Robot limbs of Ø116 mm are joined by a split clamp with two screws, sunk in a groove between two shoulders. Cover that groove: keep out dust and splashed water (IP54), hide the screws and leave the limb smooth to the hand.

Measured from the clamp's middle, the shoulders stand at ±6 mm and reach radius 58 mm. The clamp between them has an outside radius of 56 mm. At three of the five places in an arm one shoulder is a plastic ring, 6.1 mm from the middle and 57.7 mm in radius, which turns past your piece at up to 180°/s.

A fitter must be able to take it off and put it back without tools, and the limb can't be taken apart for it. At the joints two such limbs meet square, and the girth over that corner is about 435 mm. Yearly need: 25,000.

A closed rubber ring does all of this with its own tension and has no joint to leak. It is moulded in EPDM, which stands water and ageing.

As moulded, its inner radius is 55.7 mm, so it sits stretched on the 56 mm clamp. On the straight 58 mm limb it is stretched by 58/55.7, or 4%. To get there it also passes over the corner of a joint, 435 mm round against its own 2π × 55.7 = 350 mm, a stretch of 24%. At a modulus of about 3.5 MPa that takes 0.24 × 3.5 × 31 mm² = 26 N in the band, still done by hand.

It is 12.6 mm wide for a 12 mm groove, so each edge presses on its shoulder with 0.3 mm of squeeze. Against the turning ring 0.2 mm remains: enough to touch all round, with little drag.

The wall is 2.5 mm, which brings the outside about level with the limb. The outer edges are rounded by 0.5 mm so that they don't catch on hands or sleeves. The inner edges stay sharp, to fill the corners.

CAD program (build123d, mm):

```python
"""Large band. Drawn as moulded: it is stretched over the clamp and squeezed between the shoulders."""

from math import radians, tan
from types import SimpleNamespace
from build123d import *

FLANK = 30
KEY_DOWEL = (2, 8)
KEY_SKIN = 0.6
BAND_SQUEEZE = 0.3


def coupling_size(**sizes):
    """Sizes of the joint under the band. z = 0 is the middle of the clamp and of the band."""
    c = SimpleNamespace(**sizes)
    c.shoulder = c.band_w / 2
    c.root = c.ridge_w / 2 + (c.ridge_r - c.neck_r) * tan(radians(c.wedge))
    c.floor = c.mate + 0.5
    c.key_r = c.neck_r - KEY_SKIN - KEY_DOWEL[0] / 2
    c.tooth_tip = c.mate - c.tooth_h
    c.hollow_half = c.hollow_h / tan(radians(FLANK))
    c.clamp_r = c.r - c.band_t
    return c


LARGE_COUPLING = coupling_size(r=58, band_w=12, band_t=2, bore_r=40, neck_r=43.5, ridge_r=46, ridge_w=5, wedge=30, mate=1,
                               tooth_h=1.8, hollow_h=2.4, key_proud=4, screw=(4, 16), screw_r=51, screw_seat=7, gap=2.5)


def section(*corners):
    """Half section for a revolve. A corner is (r, z), (r, z, chamfer) or (r, z, 0, fillet)."""
    with BuildSketch(Plane.XZ) as sketch:
        with BuildLine():
            Polyline(*[c[:2] for c in corners], close=True)
        make_face()
        for r, z, *edge in corners:
            if edge:
                corner = sketch.vertices().sort_by_distance((r, z, 0))[0]
                if edge[0]:
                    chamfer(corner, edge[0])
                else:
                    fillet(corner, edge[1])
    return sketch.sketch


c = LARGE_COUPLING

inner, outer, half = c.clamp_r - BAND_SQUEEZE, c.r + 0.2, c.shoulder + BAND_SQUEEZE
with BuildPart() as band:
    revolve(section((inner, -half), (outer, -half, 0, 0.5), (outer, half, 0, 0.5), (inner, half)), Axis.Z)

result = band.part
```
